This is the right-hand end wall of a mobile machine's cabinet, in front of the bay with the electrical equipment. Take y from the cabinet's middle plane and z from the floor.

The frame's opening runs from y −298 to 298 and z 160 to 743. M6 rivet nuts sit at y −240, 0 and 240, on rails at z 130 and 773. Two push handles stand outside the wall; each is held by M8 screws into rivet nuts in the posts at y ±328, z 503 and 697. The nuts' heads hold the wall 1.5 mm off the frame, and 12 × 2 mm foam tape on its inner face closes that gap round the frame's opening. The front wall's inner face is at y −358 and the rear wall's at 359.5. The end wall may run from z 70 to 815.

A door of 570 × 560 mm, centred on y 0 and z 451.5, hangs on this wall from hinges at y 291 and closes against it with 12 mm wide foam inside its rim. The door's lock draws it shut with a cam that hooks behind the wall and reaches to y −273. The electrics must be reached through the door. The wall's earth wire goes to an M6 weld stud on its inner face at y 281, z 330, which is masked when the wall is coated. Dust and oil mist are about. We build 12 a year.

The wall must give access, seal the door and let the handles' force through to the frame. A flat 2 mm DC01 sheet does this, laser cut and powder-coated. It is 715 × 745 mm, which leaves 0.5 mm to the front wall.

The opening is 530 × 520 mm with 6 mm corner radii. The door then laps it by 20 mm all round, enough for the 12 mm foam to lie on flat metal. Its edge at y −265 leaves the lock's cam 8 mm of wall to hook behind. A larger opening would give more access but take the seal's land and the cam's hold away.

Six 8 mm holes take the M6 screws, with 2 mm of play for a welded frame. Four 10 mm holes let the handles' M8 screws pass into the posts. The sheet is only clamped between handle and nut heads there, so pushing the machine does not bend it. These holes too give 2 mm of play: at 9 mm they would leave the M8 screws only 1 mm, half of what the M6 screws get for the same welded frame, and a screw might miss its nut. The handles' 28 mm wide plates cover them.

The model, in OpenSCAD:

```openscad
// End panel, drawn flat: x here is the brief's y, y is the brief's z from the floor, and z runs outward from the sheet's inner face.

$fn = 96;

cab_w = 720;
cab_bottom = 70;
cab_top = 815;
skin = 2;
tube = 60;
frame_bottom = 100;
deck_t = 12;
frame_top = cab_top - deck_t;
frame_y = cab_w / 2 - skin - tube / 2;
low_z = frame_bottom + tube / 2;
high_z = frame_top - tube / 2;
mid_z = (frame_bottom + frame_top) / 2;
cross_holes = [-240, 0, 240];
panel_hole = 8;
push_z = 600;
push_holes = [-97, 97];
handle_hole = 10;  // gives M8 the same play as panel_hole gives M6
door_w = 570;
door_h = 560;
door_lap = 20;
door_r = 6;

module rounded_rectangle(w, h, r) {
    offset(r = r)
        square([w - 2 * r, h - 2 * r], center = true);
}

module drill(spots, d) {
    for (s = spots)
        translate(s)
            circle(d = d);
}

linear_extrude(height = skin)
    difference() {
        translate([-(cab_w - 2 * skin - 1) / 2, cab_bottom])
            square([cab_w - 2 * skin - 1, cab_top - cab_bottom]);
        translate([0, mid_z])
            rounded_rectangle(door_w - 2 * door_lap, door_h - 2 * door_lap, door_r);
        drill([for (y = cross_holes, z = [low_z, high_z]) [y, z]], panel_hole);
        drill([for (s = [-1, 1], z = push_holes) [s * frame_y, push_z + z]], handle_hole);
    }
```
